This piece closes the lower end of a measuring machine's hollow square ram and holds the probe head. The ram is 60 mm square, its end is faced, and it has M4 threads on a 49 mm square about its axis. The probe head has a 14 mm shank, 16 mm long, with a 12 mm plug and cable on top that go up inside the ram. The head, weighing up to 0.5 kg with its probe, hangs 230 mm below and may be nudged sideways with 5 N. It must sit on the ram's axis without play and come out with one key. Nothing may stick out past the ram's sides. 300 are made a year.

The holder is a plate of the ram's own 60 x 60 mm outline, 14 mm thick, milled from 6061 and anodised black. The thickness comes from the shank: a reamed 14 mm bore as long as it is wide guides it well, and the last 2 mm of shank and the plug pass on into the ram. A 0.6 mm chamfer leads it in.

One M5 set screw from the side presses the shank against the far wall of the bore, which takes out the play. The screw is 20 mm long and ends 3 mm inside the holder's face, so nothing sticks out.

A 5 N nudge at 230 mm is 1.2 N m. Over the bore's length that comes to less than 100 N at its edges. Four M4 screws go up into the ram's corners, with their heads sunk 4 mm to lie flush.

CAD program (build123d, mm):

```python
"""Probe holder."""

from functools import cache
from build123d import *

RAM_W = 60
RAM_Z = (-16, 940)
RAM_SCREW_PITCH = 49
HOLDER_T = 14
HOLDER_GRIP = 10
SHANK_D, HEAD_Z = 14, RAM_Z[0] - HOLDER_T
LEAD_IN = 0.6  # chamfer on spigots and seats
CLEARANCE = {3: 3.4, 4: 4.5, 5: 5.5, 6: 6.6, 8: 9}
X = Vector(1, 0, 0)
Z = Vector(0, 0, 1)


def facing(at, normal, along):
    """A place on a face: z out of the face, x along it."""
    return Plane(origin=at, x_dir=along, z_dir=normal).location


def spots(face, *points):
    """Places on a face, at these (u, v)."""
    return [face * Pos(*point) for point in points]


def square(face, length, width):
    return spots(face, *[(u * length / 2, v * width / 2) for u in (-1, 1) for v in (-1, 1)])


def rod(d, start, end):
    return Solid.make_cylinder(d / 2, end - start, Plane((0, 0, start)))


def turned(*profile):
    """A solid of revolution about z through (diameter, z)."""
    return Solid.revolve(Face(Wire.make_polygon([(d / 2, 0, z) for d, z in profile])), 360, Axis.Z)


def cut(places, cutter):
    add([place * cutter for place in places], mode=Mode.SUBTRACT)


def clear(places, m, grip):
    """Clearance holes for screws of size m through the piece that lies on the face."""
    cut(places, rod(CLEARANCE[m], 0, grip))


def bore_seat(places, d, depth):
    """Bores with a chamfered mouth."""
    cut(places, turned((0, 0), (d + 2 * LEAD_IN, 0), (d, -LEAD_IN), (d, -depth), (0, -depth)))


def ram_screws(end):
    """On the ram's lower (-1) or upper (1) end face."""
    return square(facing((0, 0, RAM_Z[end > 0]), Z * end, X), RAM_SCREW_PITCH, RAM_SCREW_PITCH)


SHANK_SCREW = facing((SHANK_D / 2, 0, HEAD_Z + HOLDER_T / 2), X, Z)


@cache
def make_probe_holder():
    """Its bore takes the probe head's 14 mm shank"""
    with BuildPart() as holder:
        with BuildSketch(Plane.XY.offset(HEAD_Z)):
            RectangleRounded(RAM_W, RAM_W, 2)
        extrude(amount=HOLDER_T)
        bore_seat([facing((0, 0, HEAD_Z), -Z, X)], SHANK_D, HOLDER_T)
        cut([SHANK_SCREW], rod(5, -1, RAM_W))
        clear(ram_screws(-1), 4, HOLDER_T)
        cut(ram_screws(-1), rod(7.5, HOLDER_GRIP, HOLDER_T))
    return holder.part


result = make_probe_holder()
```
